The controls of a small hoist are built up on the bench and then lowered as one unit into a closed steel beam without vents. The space is 196 mm wide, 980 mm long and 66.9 mm high above the beam's floor. Six pressed M4 nuts stand 2 mm above that floor: 62 mm either side of the datum line, at -269, 10 and 403 mm along it. Lengthwise the space runs from -421 to 561 mm on the same scale. The way down is narrower than the space: pin ends on one side and the beam's lip on the other leave it free from -86 to 77 mm across the datum line. The part carries five units, each 92 mm wide and 80, 170, 40, 114 and 99 mm long, with an M4 screw 9 mm beyond each end. The 170 mm one is a 750 W inverter, 55 mm high, and has to lose its heat. A 90 x 130 mm board with holes at 80 x 120 mm also goes on. Wires need a lane along one side. Sixteen a year.

With no air exchange, heat must leave through the metal. A bare aluminium plate spreads it from the inverter over 148 x 826 mm and passes it to the beam.

Height limits the thickness. Above the nuts 64.9 mm is free and the inverter takes 55. A 4.76 mm plate leaves 5 mm over it and is thick enough to tap: M4 finds almost seven turns, so the units need no nuts underneath.

All units stand in one row, 26 mm off the plate's middle line. That leaves 54 mm of plate beside them as the wires' lane. The board sits at the end away from the inverter, on four pressed standoffs in 4.2 mm holes.

Six 4.5 mm holes fit the beam's nuts, and a 5 mm hole takes an earth stud. The plate is laser-cut, drilled and tapped, and left uncoated.

CAD program (build123d, mm):

```python
"""Electronics tray. Its origin is the zero of the datum line, on the plate's underside.

The units, the board and the earth stud are listed in the hoist's coordinates, where that zero is at (TRAY_X, TRAY_Y); on_tray brings them to the plate.
"""

from build123d import *

PLATE = 4.76
EARTH_D = 5
TRAY_X, TRAY_Y, TRAY_W, TRAY_L = 262, -83, 148, 826
TRAY_SCREWS = [(x, y) for x in (-62, 62) for y in (-269, 10, 403)]
UNIT_X = 288
UNIT_EAR = 9
UNITS = {"Terminal block": (270, 80, 42), "Inverter": (108, 170, 55), "Brake rectifier": (-34, 40, 30), "Safety relay": (-148, 114, 36), "Power supply": (-292, 99, 30)}  # y, length, height
TRAY_EARTH = (215, 300)
BOARD_AT = (288, -428)
BOARD_HOLES = (80, 120)
SUB = Mode.SUBTRACT
SIDES = (1, -1)  # the two ends of a unit, along y


def corners(size):
    return [(x * size[0] / 2, y * size[1] / 2) for x in (-1, 1) for y in (-1, 1)]


def on_tray(x, y):
    return x - TRAY_X, y - TRAY_Y


UNIT_SCREWS = [(UNIT_X, y + s * (length / 2 + UNIT_EAR)) for y, length, _ in UNITS.values() for s in SIDES]
BOARD_POSTS = [(BOARD_AT[0] + x, BOARD_AT[1] + y) for x, y in corners(BOARD_HOLES)]
CLINCH = {3: (6.3, 4.2, 1.5), 4: (7.9, 5.4, 2), 6: (11, 8.7, 4)}  # body, shank, height
size = (TRAY_W, TRAY_L)
thickness = PLATE
radius = 5
cuts = [(TRAY_SCREWS, 4.5), ([on_tray(*p) for p in UNIT_SCREWS], 4), ([on_tray(*TRAY_EARTH)], EARTH_D),
                                                  ([on_tray(*p) for p in BOARD_POSTS], CLINCH[3][1])]

with BuildPart() as part:
    with BuildSketch():
        RectangleRounded(*size, radius) if radius else Rectangle(*size)
        for places, diameter in cuts:
            with Locations(*places):
                Circle(diameter / 2, mode=SUB)
    extrude(amount=thickness)

result = part.part
```
